Close one end of a magnetic piston that runs in a 20 mm bore, and carry its guide ring, seal and bumper.

From the magnet stack's face, z = 0 outward:

- A 6.35 mm rod enters to 2.5 mm, then continues as M5 to 10.5 mm. Your part clamps the stack on it.
- The guide ring is 19.8 mm outside, 17 mm bore and 5.9 mm long, and must stay unclamped.
- The lip seal fits a 20 mm bore and a 14 mm groove; it is 2.4 mm long.
- The rubber bumper ring, 18 x 9 x 3 mm, must have its outer face at z 17, where it meets the cylinder's plug.
- Beyond that face the plug has a recess 13 mm wide and 8 mm deep.

Air acts with up to 1.0 MPa. Fitters must be able to unscrew it with a spanner. 2,400 a year.

Everything is stacked along one turned piece of 6061-T6, 20 mm long. First comes a boss of 16.96 mm, 6 mm long. It is 0.1 mm longer than the guide ring, so the boss takes the clamping and the ring stays free. The land behind it is 19.4 mm, clear of the bore, with the seal groove at z 8 to 11: 3 mm wide for a 2.4 mm seal.

A 9 mm neck from z 14 to 17 holds the bumper, which stretches over a 12 mm head. The head is 3 mm long and fits the plug's recess. Two flats on it, 10 mm apart, take the spanner.

Inside, a 6.4 mm bore, 3 mm deep, centres the rod ahead of the M5 thread. Thread, ring seat and seal groove are cut in one chucking, so the seal runs true to the rod. The head is turned in a second, and the flats are milled.

The model, in OpenSCAD:

```openscad
// Piston end. z = 0 clamps the stack. From there: wear ring, seal, bumper, and a head with spanner flats.

$fn = 96;
eps = 0.01;

EDGE = 0.5;  // chamfer of outer edges and lead-in of seats
BREAK = 0.3;  // chamfer of small edges
SLIP = 0.04;  // play of a located fit, off the shaft
SIDES = [-1, 1];
M5 = [5, 0.8, 4.2];
RUN_OUT = 2;  // pitches of plain hole under a blind thread
STACK_BORE = 32;
PISTON_D = 19.4;
PISTON_L = 14;
PILOT_D = 6.4;
PILOT_DEPTH = 3;
PISTON_TAP = 12;
RING_SEAT_D = 17;
RING_SEAT_L = 6;
SEAL_ROOT = 14;
SEAL_FROM = 8;
SEAL_SLOT = 3;
NECK_D = 9;
HEAD_D = 12;
HEAD_L = 3;
HEAD_AF = 10;
BUMPER_T = 3;

// A hole up from z = 0 with a chamfered mouth, at 45 degrees.
module seat(d, depth, lead = EDGE) {
    translate([0, 0, -eps]) {
        cylinder(d = d, h = depth + eps);
        cylinder(r1 = d / 2 + lead + eps, r2 = d / 2 - eps, h = lead + 2 * eps);
    }
}

function thread_lead(thread) = thread[1] / 5;

// How deep the hole for a blind thread goes.
function drilled(thread, depth) = depth + RUN_OUT * thread[1];

// A blind tapped hole, plain at its major diameter.
module tapped(thread, depth) {
    seat(thread[0], depth, thread_lead(thread));
    translate([0, 0, -eps])
        cylinder(d = thread[2], h = drilled(thread, depth) + eps);
}

// The section (radius, z) of a groove round the outside of a round piece.
module groove(root, start, width) {
    translate([root / 2, start])
        square([STACK_BORE, width]);
}

PISTON_END_L = PISTON_L + BUMPER_T + HEAD_L;

boss = (RING_SEAT_D - SLIP) / 2;
land = PISTON_D / 2;
head = HEAD_D / 2;

difference() {
    rotate_extrude()
        difference() {
            polygon([
                [0, 0], [boss - BREAK, 0], [boss, BREAK], [boss, RING_SEAT_L],
                [land, RING_SEAT_L], [land, PISTON_L - EDGE], [land - EDGE, PISTON_L],
                [head, PISTON_L], [head, PISTON_END_L - EDGE],
                [head - EDGE, PISTON_END_L], [0, PISTON_END_L]
            ]);
            groove(SEAL_ROOT, SEAL_FROM, SEAL_SLOT);
            groove(NECK_D, PISTON_L, BUMPER_T);
        }

    // spanner flats
    for (side = SIDES)
        translate([0, side * (HEAD_AF + HEAD_D) / 2, PISTON_END_L - HEAD_L / 2])
            cube([HEAD_D, HEAD_D, HEAD_L + 2 * EDGE], center = true);

    seat(PILOT_D, PILOT_DEPTH, BREAK);
    tapped(M5, PISTON_TAP);
}
```
